On a benchtop syringe pump, a 3 mm plate traps the syringe's finger flange against the front face of a block, and we need the rod that draws it there: two per pump, 800 a year. From that face the rod runs through a 5.5 mm hole, 52 mm long, to a hand knob that bears on the block's far face and has an M5 thread right through its 17 mm length; the plate has a 3.4 mm hole, countersunk for an M3 × 10 screw. The gap between plate and block must go from nothing to 7.9 mm with at least 7.5 mm of thread left in the knob, the rod may never stick out of the knob, a stall in withdrawal pulls the plate with 740 N, shared by both rods, and everything gets wiped with 70% ethanol.

The plate must close fully and open to 7.9 mm, which sets the length. At 68 mm, the rod ends 16 mm past the block with the plate shut, 1 mm inside the knob, and 8.1 mm past it with the plate open. The M5 thread covers the last 20 mm. It then starts 4 mm inside the block with the plate shut, so the knob can always reach the face.

I turn it from 303 stainless, which cuts freely, and passivate it against the wiping. At 5 mm it has 0.25 mm of clearance all round in its hole.

The front end is tapped M3 for 8.5 mm. The plate's screw enters 7 mm, so it clamps before it bottoms. This hole leaves 12.6 mm² of steel, about as much as the M5 core, and 370 N / 12.6 mm² is only 29 MPa of direct tension. The chamfer here is just 0.2 mm, because the end bears on the plate in a narrow ring, from 3.4 to 4.6 mm across.

CAD program (FreeCAD, mm):

```python
"""Tie rod."""

import FreeCAD as App
import Part
from FreeCAD import Vector

Z = Vector(0, 0, 1)
PITCH = {3: 0.5, 4: 0.7, 5: 0.8, 6: 1, 8: 1.25}
CHAMFER = 0.5
TIE_D = 5
TIE_L = 68
TIE_TAP = 8.5


def bore(part, points, into, d, depth):
    for p in points:
        part = part.cut(Part.makeCylinder(d / 2, depth, Vector(*p), into))
    return part


def tapped(part, points, into, d, depth):
    """Blind metric threads, drilled three pitches deeper."""
    part = bore(part, points, into, d, depth)
    return bore(part, points, into, d - PITCH[d], depth + 3 * PITCH[d])


def turned(*outline):
    """A round piece about z, from its outline of (diameter, z)."""
    points = [Vector(0, 0, outline[0][1])]
    points += [Vector(d / 2, 0, z) for d, z in outline]
    points += [Vector(0, 0, outline[-1][1]), points[0]]
    return Part.Face(Part.makePolygon(points)).revolve(Vector(0, 0, 0), Z, 360)


def barrel(d, z0, z1, c=CHAMFER):
    """Outline of a cylinder with both edges chamfered."""
    return [(d - 2 * c, z0), (d, z0 + c), (d, z1 - c), (d - 2 * c, z1)]


TIE_ROD = [(TIE_D - 0.4, 0), (TIE_D, 0.2), *barrel(TIE_D, 0, TIE_L)[2:]]

rod = turned(*TIE_ROD)
rod = tapped(rod, [(0, 0, 0)], Z, 3, TIE_TAP)

result = rod
Part.show(result)
```
